Coolant mist must stay out of a robot joint where its plastic cap meets the cast housing. The target is IP54, and the cap comes off for service. Please design the seal.

The housing is a barrel with its outside radius on an arc: 61 mm at the output edge, 65.3 at 58 mm up and 58.5 at 131 mm up. A plane tilted 23° cuts it, crossing the axis 101 mm up; that cut is the flat rim. The housing's wall is 5.5 mm. Round the rim's lowest point a channel 49 mm wide and 4.95 mm deep is sunk in the barrel's surface, and the wall is thickened inside to make up for it. A plastic tail, 2.2 mm thick, is glued to the channel's floor; it ends flush with the rim, in line with the cap's wall. At the rim a gap of about 1.2 mm stays open on each side of it.

The cap's skin runs 2.7 mm inside the barrel's surface and its wall is 2.2 mm. Posts hold its edge 1.35 mm off the rim, whatever the seal does. At the lowest point of the rim the cap has the stub of its moulding gate, which needs 0.6 mm of extra room.

Quantity: 900 a year.

Although the rim is a slanted oval, it is flat, so a seal cut from sheet fits it and needs no mould. I choose self-adhesive closed-cell foam: it stays on the housing when the cap comes off, and it follows an unmachined plastic edge under little force.

The foam is 2 mm thick. In the 1.35 mm gap it is squeezed by (2 − 1.35) / 2, about a third, and the posts prevent more.

The strip is 3.2 mm wide, measured radially on the barrel. Its outer edge lies 0.2 mm behind the cap's skin, so it doesn't show, and it covers the remaining 2 mm of the cap's wall. Toward the lowest point the whole strip moves in by up to 0.6 mm to clear the gate. There it still covers 1.4 mm of the cap's edge, its narrowest contact.

At the tail the cap squeezes the foam onto the tail's end, not onto the housing. The two gaps beside the tail open under the strip, and behind them only about 1.7 mm of unsqueezed foam, held by its adhesive, would keep the mist out. That is no sure seal for IP54, so I have the top 5 mm of both gaps filled with solvent-free polyurethane sealant, down to the channel's floor and flush with the rim. It cures for a day before the strip goes on. The cap then squeezes the foam onto a closed face all the way round: the rim, the sealant and the tail's end. The model below has only the foam strip.

CAD program (build123d, mm):

```python
"""Large cap gasket, uncompressed. z = 0 is the housing's tilted rim, with z toward the cap; the origin is where the barrel's axis crosses it, and -x points to the rim's lowest point, the back."""

from dataclasses import dataclass
from functools import cache
from math import cos, pi, radians, sin, sqrt, tan
from build123d import *

BAND_THICK = 1
CLAMP_GAP = 0.25  # the crossed roller's two seats are this much shallower than its rings, which run to 0.1 under size, so that the screws clamp them
GASKET_THICK = 2
GASKET_WIDTH = 3.2
GASKET_BACK, GATE_ROOM = 0.2, 0.6  # it lies this far behind the cap's skin, and this much further at the back, clear of the cap's gate
SHIM_THICK = 0.2  # the friction shim under the gear's cup
O_RING_CORD = 1
SET_M = 2
SET_LENGTH = 3


@dataclass(frozen=True)
class Screws:
    """A circle of equal screws."""
    m: float
    length: float
    count: int
    r: float
    first: float = 0

    def at(self, z, down=False):
        """Their places at height z, each with its z out of the work."""
        return [Rot(0, 0, self.first + 360 * k / self.count) * Pos(self.r, 0, z) * Rot(180 * down, 0, 0) for k in range(self.count)]


@dataclass(frozen=True)
class Connector:
    """A keyed board socket with its plug."""
    name: str
    poles: int
    pitch: float
    width: float
    height: float
    length: float
    grip: float  # how far the plug stands out
    upright: bool = False
    pinned: bool = False  # soldered through the board, or else on lands


@dataclass(frozen=True)
class Bearing:
    """A ball bearing with two contact seals."""
    name: str
    bore: float
    inner: float  # over its inner ring
    outside: float
    width: float


@dataclass(frozen=True)
class Circlip:
    """DIN 471; its groove is 0.1 wider than it."""
    shaft: float
    groove: float
    thick: float
    wide: float


@dataclass(frozen=True)
class WaveSpring:
    bore: float
    outside: float
    thick: float
    waves: int
    free: float
    height: float  # as fitted
    force: float


@dataclass(frozen=True)
class DiscSpring:
    """A slim disc, of the kind that preloads ball bearings: near its fitted height its force hardly changes."""
    bore: float
    outside: float
    thick: float
    free: float
    height: float  # as fitted
    force: float


class Module:
    """One size of joint module: each size is (large, small). z runs from the housing's output edge to the cap, x toward the branch; _r are radii, _z heights."""

    def __init__(m, name):
        m.name = name
        pick = lambda large, small: large if name == "Large" else small

        # housing, cap and tail
        m.barrel = pick(((61, 0), (65.3, 58), (58.5, 131)), ((39.5, 0), (41.7, 44), (39.7, 91)))  # three points of the barrel's arc
        m.cross_z = pick(61.5, 41)  # where the branch's axis crosses
        m.wall = pick(5.5, 4)
        m.proud = pick(2.7, 1.6)  # of the cheeks over cap and tail
        m.skin = pick(2.2, 1.8)  # wall of the mouldings
        m.rim_z, m.rim_slant = pick((101, 23), (68.5, 20))
        m.tail_half = pick(19.5, 12)
        m.cheek_corners = pick((14, 8), (12, 7))  # at the output, at the rim
        m.seam_z, m.top_z = pick((129, 136), (90.5, 95))
        m.dish_r, m.disc_r = pick((38, 29), (26.5, 21))
        m.disc_z, m.disc_dome = pick((131, 1.2), (93.6, 0.7))
        m.snap_length = pick(3, 2.6)

        # coupling to the next link: a spigot in a socket, on an O-ring, with countersunk screws under a band
        m.neck_r = pick(58, 38)
        m.band_width = pick(11.5, 9)
        m.socket_r, m.socket_depth = pick((50, 12), (33, 8.5))
        m.passage_r, m.ledge = pick((43.5, 6), (27.5, 4))
        m.coupling = pick(Screws(4, 16, 8, m.neck_r - BAND_THICK, 22.5), Screws(3, 10, 6, m.neck_r - BAND_THICK, 30))
        m.coupling_in = pick(6.1, 4.7)  # from the socket's end
        m.dowel_d, m.dowel_length, m.dowel_r = pick((3, 8, 46.4), (2, 6, 30))  # the small one is a slotted spring pin
        m.coupling_seal = 2 * (m.socket_r - O_RING_CORD)

        # output side
        m.roller_bore, m.roller_od, m.roller_width, m.roller_pitch = pick((60, 90, 13, 74.2), (30, 55, 10, 42.1))
        m.roller_z = pick(8, 5.5)
        m.ring_z = pick(3.5, 2)  # under the heads of the bearing ring's screws
        m.ring_top_z = m.roller_z + 2  # the bearing ring is centred on the crossed roller
        m.ring_play = pick(0.15, 0)  # in that pilot: the large ring dishes under its screws, and must not pinch the crossed roller
        m.case_z = m.ring_top_z + CLAMP_GAP
        m.flange_r, m.seat_z, m.lip_z = pick((54, 24, 34), (33.5, 18, 25))  # the case's flange, its seat and the top of the housing's lip
        m.recess_r = m.flange_r + 0.3
        m.pilot_r, m.case_r = pick((46, 45.5), (28.25, 28))
        m.ring_screws = pick(Screws(4, 30, 8, 50, 22.5), Screws(2.5, 25, 8, 31, 22.5))  # tightened crosswise to 3.5 and 0.6 N m
        m.case_dowel_d = pick(3, 2.5)  # between housing, case and bearing plate
        m.keep_screws = Screws(m.ring_screws.m, pick(16, 10), 2, m.ring_screws.r)  # they close the drive, so that it is run in and exchanged as a unit
        m.output_seal = pick((70, 80, 5), (40, 48, 3))  # bore, outside, width
        m.hub_r, m.hub_z, m.hub_top_z = pick((33.5, 11.5, 24), (18.7, 8, 17.5))
        m.flange_screws = pick(Screws(5, 30, 8, 23.5, 22.5), Screws(3, 20, 6, 11.7, 30))  # tightened crosswise to 7 and 2 N m
        m.hub_dowel_d, m.hub_dowel_length, m.hub_dowel_r = pick((5, 16, 23.5), (2.5, 10, 12.3))
        m.hub_dowel_angles = pick((0, 135), (0, 120))  # uneven, so that the flange goes on one way only
        m.well_r, m.well_z = pick((29.5, -7), (15.5, -6))  # in the output flange, for those screws' heads
        m.tube_bore, m.tube_od, m.cup_bore, m.tube_seat, m.tube_collar = pick((15, 18, 20, 21, 23), (8, 10.8, 11, 11.5, 13.5))
        m.collar_thick, m.liner_bore = 1.5, pick(14, 7.5)

        # strain wave gear, high-torque cup type, with the catalogue's sizes and bolt circles; the wave generator is bored to order
        m.gear_size, m.ratio = pick((25, 120), (14, 100))
        m.gear_torques = pick((87, 140, 395), (10, 14, 70))  # N m: at 2000 rpm, on average, for a moment
        m.gear_pitch_r = m.gear_size * 2.54 / 2
        m.spline_r, m.spline_width, m.cup_length = pick((42.5, 10, 21.8), (25, 6, 18.5))
        m.cup_z = m.hub_top_z + SHIM_THICK
        m.spline_z = round(m.cup_z + m.cup_length, 1)
        m.spline_screws = pick(Screws(4, 16, 12, 37.5), Screws(3, 10, 6, 22))
        m.boss_r, m.boss_thick, m.washer_thick = pick((20, 5, 2), (11.5, 2.5, 1.5))
        m.cup_screws = pick(Screws(4, 16, 8, 15), Screws(3, 10, 6, 8.5))  # 12.9; with the shim they hold 330 and 90 N m
        m.wall_z = m.spline_z + m.spline_width  # between the gear and the motor
        m.generator_width, m.gear_relief = m.spline_width - 0.4, pick(1.5, 1)  # the wall is sunk behind the cup's edge and the generator

        # frameless motor on a hollow steel shaft; its stack is cut to order
        m.stator_r, m.stator_z, m.stack, m.winding = pick((38, 72, 18, 5), (22.5, 53, 10, 3.5))
        m.air_gap_r, m.rotor_bore, m.overhang = pick((27.5, 44, 1), (16, 24, 1))
        m.motor_torque, m.motor_watts = pick((1.45, 550), (0.27, 85))
        m.floor_z, m.roof_z = m.stator_z - m.winding - 0.5, m.stator_z + m.stack + m.winding + 0.5  # of the motor's room
        m.front_bearing = pick(Bearing("6805", 25, 28.8, 37, 7), Bearing("6803", 17, 19.9, 26, 5))
        m.rear_bearing = pick(Bearing("6806", 30, 33.7, 42, 7), Bearing("6704", 20, 22.3, 27, 4))
        m.tube_bearing = pick(Bearing("6703", 17, 18.7, 23, 4), Bearing("6700", 10, 11.3, 15, 4))  # in the shaft's end: it centres the joint's encoder and shuts the grease in
        m.front_z, m.rear_z = pick((62, 92.5), (46, 65.5))  # lower faces of the rotor's two bearings
        m.shaft_seal, m.shaft_bore = pick(((24, 32, 4), 19), ((16, 22, 3), 12))
        m.gear_clip, m.gear_flat = pick(Circlip(22, 21, 1.2, 2.8), Circlip(15, 14.3, 1, 2.2)), 0.5
        m.case_end_z, m.plate_z, m.boss_top_z = pick((97, 100, 102.7), (68.5, 70.5, 71.7))  # the faces of the bearing plate
        m.front_boss_r, m.rear_boss_r = pick((22, 23), (15.5, 15.5))  # each holds its bearing over the whole width
        m.skirt_r, m.plate_seat_r = pick((37, 39), (21.4, 22.75))  # inside and outside of the plate's pilot, which has a seat of its own above the stator's bore
        # The preload is twice the wave generator's thrust at the rated torque, and above that at the peak; the 6704 bears it for 27000 h at 1900 rpm.
        m.bearing_spring = pick(WaveSpring(35, 41.6, 0.6, 4, 2.7, 2, 240), WaveSpring(23, 26.6, 0.4, 3, 2, 1.25, 45))

        # pin brake: its spoked wheel slips between two bronze washers, which a pair of disc springs presses, at 230 and 30 N m at the joint (friction 0.2).
        # With 0.3 worn off and friction 0.15 it still holds 155 and 17 N m, against the 109 and 11 of arm and load; at friction 0.3 it spares the gear.
        m.brake_clip, m.brake_flat = pick((Circlip(28, 26.6, 1.5, 3.2), 1), (Circlip(18, 17, 1.2, 2.4), 0.6))
        m.clutch_z, m.friction_thick = pick((103.4, 1.2), (72.2, 0.8))
        m.clutch_spring = pick(DiscSpring(28.4, 36, 0.6, 1.4, 0.8, 320), DiscSpring(18.4, 24, 0.35, 0.8, 0.45, 75))
        m.shim_od, m.shim_thick = pick((40, 0.3), (25, 0.2))  # DIN 988, picked from 0.1 to 0.5 when the slip torque is tested, and again in service
        m.wheel_z = m.clutch_z + m.friction_thick
        m.wheel_thick, m.wheel_r, m.wheel_root_r, m.spoke_width, m.spokes = pick((2.8, 24, 19, 4, 4), (1.8, 15.5, 12.5, 2.5, 4))
        m.clutch_spring_z = m.wheel_z + m.wheel_thick + m.friction_thick + m.clutch_spring.height  # where the two discs' outer rims meet
        m.shim_z = m.clutch_spring_z + m.clutch_spring.height
        m.pin_d, m.pin_stroke, m.knob_d, m.knob_thick = pick((5, 3, 9, 1.5), (3, 2, 6, 1))
        m.solenoid_x, m.solenoid_length, m.solenoid_width = pick((33.5, 15, 12), (22.5, 9, 8))
        m.foot_x, m.foot_y, m.foot_thick, m.foot_m, m.foot_screw = pick((30, 9.5, 1.5, 3, 6), (19, 6.3, 1.5, 2, 5))
        m.guide_x, m.guide_thick, m.yoke_thick, m.pin_collar = m.wheel_r + 0.5, pick(3, 2), 1, 0.5
        m.spring_x = m.guide_x + m.guide_thick + m.pin_stroke + m.pin_collar
        m.knob_x = m.solenoid_x + m.solenoid_length + m.pin_stroke + m.knob_thick
        m.pin_length = round(m.solenoid_x + 0.7 * m.solenoid_length - m.guide_x)
        m.solenoid_angle, m.reader_angle = 120, 240

        # encoders: the motor's ring takes the clutch springs' push to a circlip; the joint's ring lies inside it
        m.encoder_z = m.shim_z + m.shim_thick
        m.encoder_r, m.encoder_inner_r, m.encoder_floor = pick((23.5, 18.5, 1), (15.5, 12.5, 0.8))
        m.shaft_end_z, m.track_z, m.tube_end_z = pick((114, 116, 119), (79.4, 81.1, 84))
        m.encoder_hub_r, m.set_z = m.tube_bearing.bore / 2 + SET_LENGTH, m.track_z + SET_M / 2 + 0.1

        # drive board on three short standoffs, cap on three tall ones
        m.short_posts = pick(Screws(3, 20, 3, 42, 90), Screws(2.5, 14, 3, 25.25, 90))
        m.tall_posts = pick(Screws(3, 22, 3, 42, 30), Screws(2.5, 15, 3, 25.25, 30))
        m.post_flats, m.post_stud = pick((5.5, 10), (5, 8))
        m.post_screw, m.lug_screw = 6, pick(8, 6)
        m.board_z, m.lug_z = m.plate_z + m.short_posts.length, m.plate_z + m.tall_posts.length
        m.board_r, m.board_flat, m.board_hole_r = pick((50, 43, 7.7), (32.5, 27, 6.2))
        m.lug_width, m.lug_top_z = pick(8, 7), round(m.seam_z - m.snap_length - 0.3, 1)
        m.holder_wall, m.holder_ear, m.slot_reach = 1.2, 0.8, pick(5.3, 3.9)  # the cable holder
        m.bus_plug = pick(Connector("latching board connector, 2 poles, 5 pitch, side entry, 30 A", 2, 5, 11, 5.6, 9, 3, pinned=True),
                          Connector("latching board connector, 2 poles, 2.5 pitch, side entry, 10 A", 2, 2.5, 6.5, 4.2, 6, 2))  # like the signal plug, it passes the liner
        m.motor_plug = pick(Connector("latching board connector, 3 + 2 poles, 3.5 pitch, side entry, 20 A", 5, 3.5, 19, 5.5, 8, 3, pinned=True),
                            Connector("latching board connector, 3 + 2 poles, 2 pitch, side entry, 8 A", 5, 2, 11.5, 3.6, 6, 2, pinned=True))
        m.motor_plug_r, m.brake_plug_r, m.encoder_plug_r = pick((43, 46, 45), (27.5, 28, 27))
        m.wire_d, m.phase_d, m.wire_pitch, m.wire_bend = pick((2.6, 1.8, 3.3, 9.7), (1.8, 1.2, 2.3, 7.7))
        m.lead_r, m.lead_pitch, m.notch_r, m.notch_width, m.notch_round = pick((32.5, 4.5, 30, 18, 3.5), (19.2, 2.7, 17, 12, 2.5))  # the motor's leads, and their notch in the bearing plate
        m.harness_x = pick(50, 32)  # where the harness runs down beside the case
        m.grommet_bore, m.grommet_length = pick((16, 6), (9, 4))
        m.rated, m.peak = pick((120, 150), (14, 28))  # N m: the motor's through the gear at 70 %, up to the gear's average torque; and the drive's limit


LARGE = Module("Large")


@cache
def barrel_circle(m):
    arc = Edge.make_three_point_arc(*m.barrel)
    return arc.arc_center.X, arc.arc_center.Y, arc.radius


def barrel_r(m, z, less=0):
    x, middle, radius = barrel_circle(m)
    return x + sqrt(radius**2 - (z - middle) ** 2) - less


def gasket_points(m, less, count=24):
    """Points of the barrel's slanted cut, in the rim's plane."""
    points, slant = [], radians(m.rim_slant)
    for k in range(count):
        turn, z = 2 * pi * k / count, m.rim_z
        inward = less + GATE_ROOM * sin(turn / 2) ** 8
        for _ in range(6):
            z = m.rim_z + barrel_r(m, z, inward) * cos(turn) * tan(slant)
        points.append((barrel_r(m, z, inward) * cos(turn) / cos(slant), barrel_r(m, z, inward) * sin(turn)))
    return points


m = LARGE

# It is stuck on once the gaps beside the tail are filled with sealant, flush with the rim
with BuildPart() as gasket:
    with BuildSketch():
        for less, mode in ((m.proud + GASKET_BACK, Mode.ADD), (m.proud + GASKET_BACK + GASKET_WIDTH, Mode.SUBTRACT)):
            points = gasket_points(m, less)
            with BuildLine():
                for k in range(0, len(points), 2):
                    ThreePointArc(points[k], points[k + 1], points[(k + 2) % len(points)])
            make_face(mode=mode)
    extrude(amount=GASKET_THICK)

result = gasket.part
```
